Two folding blades of a drone's lift rotor are held between this hub and a 5 mm clamp plate whose underside lies 20 mm above the motor's seat. The motor offers a 19.95 mm spigot, 3 mm high, and four M4 threads on a 30 mm circle, at 45° to the blade line; their screws pass through plate and hub and carry 11.4 N·m at peak. Each 115 g blade has a round root 26 mm wide and 10 mm thick between 1 mm washers, turns on a ground 8 mm bolt 34 mm from the axis, must fold 90° either way and stop there, and pulls outward with about 4.8 kN at 4500 rpm.

Blade pull sizes the two ears. They are 7.8 mm thick and 26 mm wide round an 8 mm hole, so if one ear took the full 4.8 kN, its net section of 18 × 7.8 = 140 mm² would see 34 MPa in tension; the clamp plate holds the bolt's other end and so keeps most of the bending off the ear. The bolt would bear on it with 77 MPa. Both are easy for 7075-T6.

Between the ears stands a block 41.6 × 32 mm, 20 mm high. It carries the clamp plate and leaves 12.2 mm over each ear for the blade and its washers. It is also the stop: a blade folded by 90° lies 0.2 mm from its end face.

A 20 mm bore centres the hub on the motor's spigot, so the screws do not have to locate it. The bolt holes are finished to H7, because play there would become imbalance. The hub is milled from flat bar, and the open ears let a cutter in from the ends.

The model, in build123d:

```python
"""Blade hub."""

import math
from build123d import *

CLEAR = {2.5: 2.9, 3: 3.4, 4: 4.5, 5: 5.5, 6: 6.6}  # clearance holes
LOW = (Align.CENTER, Align.CENTER, Align.MIN)
CAP_SEAT_Z = 78.5
SHAFT_HEAD = 20
BLADE_PIVOT = 34
BLADE_ROOT_R = 13
BLADE_BOLT = 8
CLAMP_T = 7.8
CLAMP_TOP_T = 5
CLAMP_BLOCK = (41.6, 32)
CLAMP_PCD = 30
SHOULDER_BOLT_L = 25
CLAMP_TOP_Z = CAP_SEAT_Z + SHOULDER_BOLT_L - CLAMP_TOP_T


def sin(degrees):
    return math.sin(math.radians(degrees))


def cos(degrees):
    return math.cos(math.radians(degrees))


def polar(r, degrees, across=0):
    """The point r out along a ray, and so far to its left."""
    return r * cos(degrees) - across * sin(degrees), r * sin(degrees) + across * cos(degrees)


def mirrored(quarter):
    """A whole outline from its corners with x and y above 0, anticlockwise."""
    return [*quarter, *[(-x, y) for x, y in quarter[::-1]], *[(-x, -y) for x, y in quarter], *[(x, -y) for x, y in quarter[::-1]]]


CLAMP_SCREWS = [polar(CLAMP_PCD / 2, 45 + a) for a in range(0, 360, 90)]


def clamp_outline():
    with BuildSketch() as outline:
        SlotCenterToCenter(2 * BLADE_PIVOT, 2 * BLADE_ROOT_R)
        Polygon(*mirrored([(BLADE_PIVOT, BLADE_ROOT_R), (CLAMP_BLOCK[0] / 2, CLAMP_BLOCK[1] / 2)]), align=None)
        with Locations(*CLAMP_SCREWS):
            Circle(CLEAR[4] / 2, mode=Mode.SUBTRACT)
    return outline.sketch


outline = clamp_outline()
with BuildPart() as hub:
    extrude(outline, amount=CLAMP_TOP_Z - CAP_SEAT_Z)
    with Locations(*[(s * (CLAMP_BLOCK[0] / 2 + 20), 0, CLAMP_T) for s in (1, -1)]):
        Box(40, 40, 20, align=LOW, mode=Mode.SUBTRACT)  # the blades fold until they meet the block between
    Hole(SHAFT_HEAD / 2)
    with Locations((BLADE_PIVOT, 0), (-BLADE_PIVOT, 0)):
        Hole(BLADE_BOLT / 2)  # H7

result = hub.part
```
